In the first stage of a planetary gearhead, three planets turn on pins that stand out of a carrier plate. This piece joins the pins' free ends and keeps the planets on.

With z = 0 at the face toward the planets:
- Pins: 6 mm, hardened, on a 32.4 mm circle at 0, 120 and 240°, reaching z = 3.8.
- Hardened washers of 12 mm outside diameter bear on that face round each pin.
- The input sun, 8.8 mm over its teeth, is pushed through the middle at assembly.
- The surrounding cover is bored 47 mm and closes at z = 5.3. The stage may drift 0.4 toward it.

At peak each pin takes 176 N sideways, 4.6 mm from the carrier plate. The torque leaves through that plate. Greased, up to 667 r/min. 3,000 a year.

The ring cannot carry torque away, because only the pins hold it. Its work is to keep their ends parallel and at the right pitch. Even a pin standing alone would see only 176 × 4.6 = 0.81 N·m, or 38 MPa, so mild steel is enough; the washers take the rubbing.

It is a flat ring cut by laser from 4 mm S235, with the three holes drilled and reamed to 5.97 for a press on the 6 mm pins. The pins end 0.2 below its back.

The outside is 44 mm, which leaves 1.5 to the cover and 2.8 of metal beyond the holes. The 20 mm bore passes the sun freely and stops just short of the washers, so they are backed right to their inner side. At 4 mm thick, the ring stays 0.9 clear of the cover's end after the full drift.

CAD program (CadQuery, mm):

```python
"""Carrier ring."""

import math
import cadquery as cq


def around(count, start=0.0):
    return [start + k * 360 / count for k in range(count)]


def polar(r, angle):
    return r * math.cos(math.radians(angle)), r * math.sin(math.radians(angle))


def circle_of(diameter, angles):
    return [polar(diameter / 2, a) for a in angles]


MODULE = 0.6
IN_SUN_TEETH = 12
IN_PLANET_TEETH = 42
IN_ANGLES = around(3)
IN_PCD = MODULE * (IN_SUN_TEETH + IN_PLANET_TEETH)
PIN_D = 6
PIN_HOLE = PIN_D - 0.03  # an undersize reamer
PLATE_D = 44
CARRIER_RING_T = 4
CARRIER_RING_BORE = 20

ring = (
    cq.Workplane("XY")
    .circle(PLATE_D / 2)
    .circle(CARRIER_RING_BORE / 2)
    .extrude(CARRIER_RING_T)
    .faces(">Z")
    .workplane(origin=(0, 0, CARRIER_RING_T))
    .pushPoints(circle_of(IN_PCD, IN_ANGLES))
    .hole(PIN_HOLE)
)

result = ring
```
